This piece tops a scissor lift and carries a turntable with 600 kg, up to 100 off-centre. The moment on the ring is about 900 N m.

Datum: turntable axis, front toward -y.

- Below: 12 mm steel rails at x = ±147, y = -170 to 264; lugs at x = ±130 and ±161, y = -218.
- Slewing ring on top: bore 226, inner ring 268 across, eight M8 screws on 246 that reach 10 past its face.
- Worm gearbox below at y = -183.75: pilot 60, four M6 on 75. Its pinion meshes with the ring.
- M4 screws: camera at (0, ±10), switch at (±14, 80), guard at (±168, ±80) and (±90, ±263). M5 cable clamp at (-124, -170) and (-77, -170).
- Camera and switch cables go down beside the axis.

It sinks toward a 406 x 596 opening; keep 25 for fingers. 300 a year.

I weld the steel rails and lugs on, so this is S355 plate, cut by laser and finished by milling once the heat has done its work. At 350 x 540 it leaves 28 all round in the opening.

The ring's seat, out to a radius of 136, lies 5 inside the rails' faces. The plate hardly has to span at the sides, and 10 mm is enough. The ring sits in a groove 2 deep, round a spigot of 225.95 that fits its bore. Eight millimetres stay below for the M8 threads.

Groove, spigot and the gearbox's 60 pilot hole are milled in one set-up, because their distance sets the gear mesh.

Two windows of 52 x 118 flank the axis, and the cables go down through one of them. Three more, behind and in front, take out mass. Together the five save about 3.6 kg and leave about 11. All have R22 corners.

The model, in OpenSCAD:

```openscad
// Platform. The slewing ring's seat, with the spigot inside it, and the worm box's pilot are milled in one set-up after welding.

$fn = 96;
eps = 0.01;

CLEAR = [[3, 3.4], [4, 4.5], [5, 5.5], [6, 6.6], [8, 9], [10, 11]];  // ISO 273 clearance holes
RUN = 0.05;
CAMERA_SCREWS = 20;
COMB_SCREWS = [-124, -77];
COMB_YS = [-240, -170];
SENSOR_SCREWS = 28;
PLATFORM = [350, 540];
PLATFORM_T = 10;
PLATFORM_WINDOWS = [[-72, 0, 52, 118], [72, 0, 52, 118], [0, 200, 250, 100], [85, -195, 62, 110], [-85, -218, 62, 64]];
RING_SEAT = 2;
RING_M = 2.5;
RING_TEETH = 126;
PINION_TEETH = 21;
RING_BORE = 226;
RING_RACE = 268;
RING_PCDS = [246, 288];
PINION_Y = -RING_M * (RING_TEETH + PINION_TEETH) / 2;
WORM_PILOT = 60;
WORM_PCD = 75;
HOME_Y = 80;
GUARD_BOLTS = [[336, 160], [180, 526]];

function ring_of(diameter, count, start = 0) =
    [for (k = [0 : count - 1]) diameter / 2 * [cos(start + 360 * k / count), sin(start + 360 * k / count)]];

function corners(size) =
    [for (sx = [-1, 1], sy = [-1, 1]) [sx * size[0] / 2, sy * size[1] / 2]];

PLATFORM_SEAT = [RING_BORE - RUN, RING_RACE + 4];
GUARD_SCREWS = [for (size = GUARD_BOLTS) each corners(size)];
WORM_TAPS = ring_of(WORM_PCD, 4, 45);
RING_BOLTS = ring_of(RING_PCDS[0], 8, 22.5);
UP_CAMERA_BOLTS = [for (way = [-1, 1]) [0, way * CAMERA_SCREWS / 2]];
HOME_BOLTS = [for (way = [-1, 1]) [way * SENSOR_SCREWS / 2, HOME_Y]];

module rounded_rectangle(size, r) {
    offset(r = r)
        square([size[0] - 2 * r, size[1] - 2 * r], center = true);
}

// Round holes in the sketch that is being drawn.
module holes(points, diameter) {
    for (point = points)
        translate(point)
            circle(d = diameter);
}

module tube(outer, inner, z0, z1) {
    translate([0, 0, z0])
        linear_extrude(z1 - z0)
            difference() {
                circle(d = outer, $fn = 360);
                circle(d = inner, $fn = 360);
            }
}

module plate() {
    difference() {
        linear_extrude(PLATFORM_T)
            difference() {
                rounded_rectangle(PLATFORM, 14);
                for (w = PLATFORM_WINDOWS)
                    translate([w[0], w[1]])
                        rounded_rectangle([w[2], w[3]], 22);
                holes([[0, PINION_Y]], WORM_PILOT);
                translate([0, PINION_Y])
                    holes(WORM_TAPS, lookup(6, CLEAR));
                holes(RING_BOLTS, 8);
                holes(UP_CAMERA_BOLTS, lookup(4, CLEAR));
                holes(concat(HOME_BOLTS, GUARD_SCREWS), 4);
                holes([for (x = COMB_SCREWS) [x, COMB_YS[1]]], 5);
            }
        tube(PLATFORM_SEAT[1], PLATFORM_SEAT[0], PLATFORM_T - RING_SEAT, PLATFORM_T + eps);
    }
}

plate();
```
